Enclose a servo motor's encoder to IP65 and carry its socket. Datum: the bracket's rear face, on the axis, z rearward; "x4" means every quarter turn.

- Bracket, 60 mm square: M2.5 threads, 4.8 deep, at (16.6, 22.4) x4; the two at (16.6, 22.4) and (-16.6, -22.4) have recesses 4.8 mm across, 0.5 deep. A 2.9 mm hole, 4.6 deep, at (0, 25) is there to prevent fitting it turned.
- M3 screw heads, 5.6 x 2.4 mm, stand at (-15.8, 26.8) x4.
- A 1 mm rubber gasket, to be squeezed to 0.8, runs inside all screws.
- Inside, the encoder stands on the axis, 44.6 mm across and up to z = 13.1; above it, screw heads, plug and wires need height up to z = 19.
- Socket: on a flat at y = -31.2, centred at x = 6.5, z = 14.8; 6.5 mm spigot, 7.5 x 1 O-ring, 2.2 mm tapping screws offset (-5.9, -3.4) and (5.9, 3.4) in x and z, which reach 6.2 mm into the cover. Its dust cap takes 19 x 14 mm of the flat, with 3 mm corners.

Screwdrivers pass along the corners, 4.5 mm round (±24.75, ±24.75). Room: 62 mm square except on the socket's side, z up to 32. 100,000 a year.

The shape has a socket flat, wells and pegs, which one moulding gives at this volume. PBT-GF30 V0 is stiff and flame-retardant. A slide forms the socket's flat, window and pilot holes; the rest draws along the axis with 0.6° of draft.

Walls are 2 mm, and the hollow reaches z = 20.5 mm, above the wires. Corner channels leave the screwdrivers their way. Each cover screw sits in a well 6.5 mm deep, so an M2.5 x 20 reaches 4 mm below the bracket's face. Notches in the rim clear the M3 heads.

Stops round the four screws hold the gap at 0.8 mm. Two are 0.5 mm longer and locate the cover in the recesses. At (0, 25) a peg reaches 5 mm past the rim. Turned the wrong way, it lands on the bracket and lifts the cover by 4.2 mm, more than the screws' 4 mm of reach, so with the cover level they cannot catch. Ribs behind the flat give the socket's screws their depth.

CAD program (CadQuery, mm):

```python
"""Cover. Its rim is at z = 0, which is 0.8 behind the bracket's rear face.

LENGTH and the names that end in _Z are stations from the motor's front flange face, 57.5 before the bracket's rear face.
"""

import math
import cadquery as cq

SIDE = 60
LENGTH = 80
FLAT = 19.5  # half the width of a side, between the corner channels
EDGE_R = 1.2
ROOT_R = 0.6  # inside corners of castings and mouldings
CLEARANCE = {2: 2.4, 2.5: 2.9, 3: 3.4}
BOLT_CIRCLE = 70
CHANNEL_R = BOLT_CIRCLE / 2 * math.sqrt(0.5) - FLAT
FRAME_END_Z = 51
BODY_SCREW = (-15.8, 26.8)
BRACKET_T = 6.5
BRACKET_END_Z = FRAME_END_Z + BRACKET_T
GASKET_GAP = 0.8
COVER_Z = BRACKET_END_Z + GASKET_GAP
COVER_H = LENGTH - COVER_Z
COVER_WALL, COVER_DRAFT, COVER_EDGE_R = 2, 0.6, 0.7
COVER_SCREW = (16.6, 22.4)
RECESS_R, RECESS_DEPTH, RECESS_ANGLE = 3.7, 6.5, 38
HEAD_NOTCH_R, HEAD_NOTCH_DEPTH = 2.9, 2.2
STOP_R = 2.2
DOWEL_DEPTH = 0.5
KEY_PEG_AT = (0, 25)
KEY_PEG_D = 3
KEY_PEG_L = 5
ROOM = SIDE / 2 - COVER_WALL
ROOM_CORNER = [(ROOM, 11.2, 1), (22.2, 11.2, 4), (22.2, 18, 1.2), (13.1, 18.9, 3.3), (13.1, 25.9, 3), (17.5, 25.9, 0.9), (17.5, ROOM, 0.9)]
SOCKET_X, SOCKET_Z, SOCKET_PAD_Y = 6.5, 72.3, -31.2
DUST_CAP = (19, 14)
DUST_CAP_R = 3
SOCKET_WINDOW = 6.8
SOCKET_SCREWS, SOCKET_PILOT_D, SOCKET_PILOT_L = [(-5.9, -3.4), (5.9, 3.4)], 1.75, 6.8


def turned(point, degrees):
    x, y = point
    c, s = math.cos(math.radians(degrees)), math.sin(math.radians(degrees))
    return (x * c - y * s, x * s + y * c)


BODY_SCREWS = [turned(BODY_SCREW, 90 * k) for k in range(4)]
COVER_SCREWS = [turned(COVER_SCREW, 90 * k) for k in range(4)]
COVER_DOWELS = COVER_SCREWS[::2]


def underside(x, y, z):
    """A plane that looks out of the connector side; its y runs along the shaft."""
    return cq.Workplane("XZ", origin=(x, y, z))


def polygon(corners):
    """A face through (x, y) corners; a third figure rounds the corner."""
    points = [c[:2] for c in corners]
    face = cq.Sketch().polygon([*points, points[0]])
    for x, y, radius in corners:
        face = face.reset().vertices(cq.selectors.NearestToPointSelector((x, y, 0))).fillet(radius)
    return cq.Workplane().placeSketch(face.reset())


def pinwheel(corner):
    """The same corner four times round."""
    return [(*turned((x, y), 90 * k), radius) for k in range(4) for x, y, radius in corner]


def drafted(profile, amount, angle, edge_r=0):
    """A profile extruded with walls that lean in by the angle, and its far edges rounded."""
    prism = profile.extrude(amount, taper=angle)
    if edge_r:
        prism = prism.faces(">Z" if amount > 0 else "<Z").edges().fillet(edge_r)
    return prism


def body_outline():
    """The square with its four corner channels."""
    return polygon(pinwheel([(SIDE / 2, FLAT, EDGE_R), (FLAT, FLAT, CHANNEL_R), (FLAT, SIDE / 2, EDGE_R)]))


def rounded(plane, width, height, radius):
    return plane.placeSketch(cq.Sketch().rect(width, height).vertices().fillet(radius).reset())


def open_slots(z, spots, angle, length, radius):
    """A U round each spot; the first one opens toward the angle."""
    slots = cq.Workplane(origin=(0, 0, z))
    for k, (x, y) in enumerate(spots):
        dx, dy = turned((length / 2, 0), angle + 90 * k)
        slots = slots.moveTo(x + dx, y + dy).slot2D(length + 2 * radius, 2 * radius, angle + 90 * k)
    return slots


def screw_slots(z, radius):
    """A U round each cover screw, open toward its corner."""
    return open_slots(z, COVER_SCREWS, RECESS_ANGLE, 10, radius)


def head_notches():
    """A U round each body screw's head, open toward its side."""
    return drafted(open_slots(0, BODY_SCREWS, 90, 4, HEAD_NOTCH_R), HEAD_NOTCH_DEPTH, 1, ROOT_R)


def key_peg():
    """It stands on the cover's roof and reaches past the rim into the bracket."""
    floor = COVER_H - COVER_WALL
    peg = cq.Solid.makeCone(KEY_PEG_D / 2 - 0.25, KEY_PEG_D / 2, floor + KEY_PEG_L, cq.Vector(*KEY_PEG_AT, -KEY_PEG_L))
    return cq.Workplane(obj=peg).faces("<Z").edges().chamfer(0.5)


def cover_room():
    """The hollow of the cover."""
    floor = COVER_H - COVER_WALL
    room = drafted(polygon(pinwheel(ROOM_CORNER)), floor, COVER_DRAFT, ROOT_R)
    room = room.cut(drafted(screw_slots(floor, RECESS_R + COVER_WALL - 0.2), -RECESS_DEPTH, 1))
    for x, z in SOCKET_SCREWS:  # a rib behind each of the socket's screws
        plane = cq.Workplane(origin=(SOCKET_X + x, SOCKET_PAD_Y, floor))
        room = room.cut(drafted(rounded(plane, 4.2, 2 * (SOCKET_PILOT_L + 1.1), 1), SOCKET_Z + z - 2.2 - COVER_Z - floor, 1))
    plane = cq.Workplane(origin=(KEY_PEG_AT[0], (KEY_PEG_AT[1] + SIDE / 2) / 2, floor))
    return room.cut(drafted(rounded(plane, 1.4, SIDE / 2 - KEY_PEG_AT[1], 0.4), -floor, 0.55))


pad_y = 1 - SIDE / 2
pad = underside(SOCKET_X, pad_y, SOCKET_Z - COVER_Z)
cover = (
    drafted(body_outline(), COVER_H, COVER_DRAFT, COVER_EDGE_R)
    .cut(drafted(screw_slots(COVER_H, RECESS_R), -RECESS_DEPTH, 1, ROOT_R))
    .union(drafted(rounded(pad, *DUST_CAP, DUST_CAP_R), pad_y - SOCKET_PAD_Y, 1))
    .cut(cover_room())
    .union(key_peg())
    .cut(head_notches())
)
for x, y in BODY_SCREWS:  # cored out behind the notches
    cover = cover.cut(cq.Solid.makeCone(1.7, 1.5, COVER_H - COVER_WALL, cq.Vector(x, y, 0)))
# Stops that limit the gasket's squeeze; two are longer and serve as dowels
for spot in COVER_SCREWS:
    stop_l = GASKET_GAP + (DOWEL_DEPTH if spot in COVER_DOWELS else 0)
    cover = cover.union(cq.Workplane().pushPoints([spot]).circle(STOP_R).extrude(-stop_l))
for x, y in COVER_SCREWS:
    cover = cover.cut(
        cq.Solid.makeCone(
            CLEARANCE[2.5] / 2 - 0.05,
            CLEARANCE[2.5] / 2 + 0.1,
            COVER_H - RECESS_DEPTH + GASKET_GAP + DOWEL_DEPTH,
            cq.Vector(x, y, -GASKET_GAP - DOWEL_DEPTH),
        )
    )
# Window and pilot holes for the encoder socket
pad_face = (SOCKET_X, SOCKET_PAD_Y, SOCKET_Z - COVER_Z)
cover = cover.cut(underside(*pad_face).circle(SOCKET_WINDOW / 2).extrude(-4))
cover = cover.cut(underside(*pad_face).pushPoints(SOCKET_SCREWS).circle(SOCKET_PILOT_D / 2).extrude(-SOCKET_PILOT_L))

result = cover
```
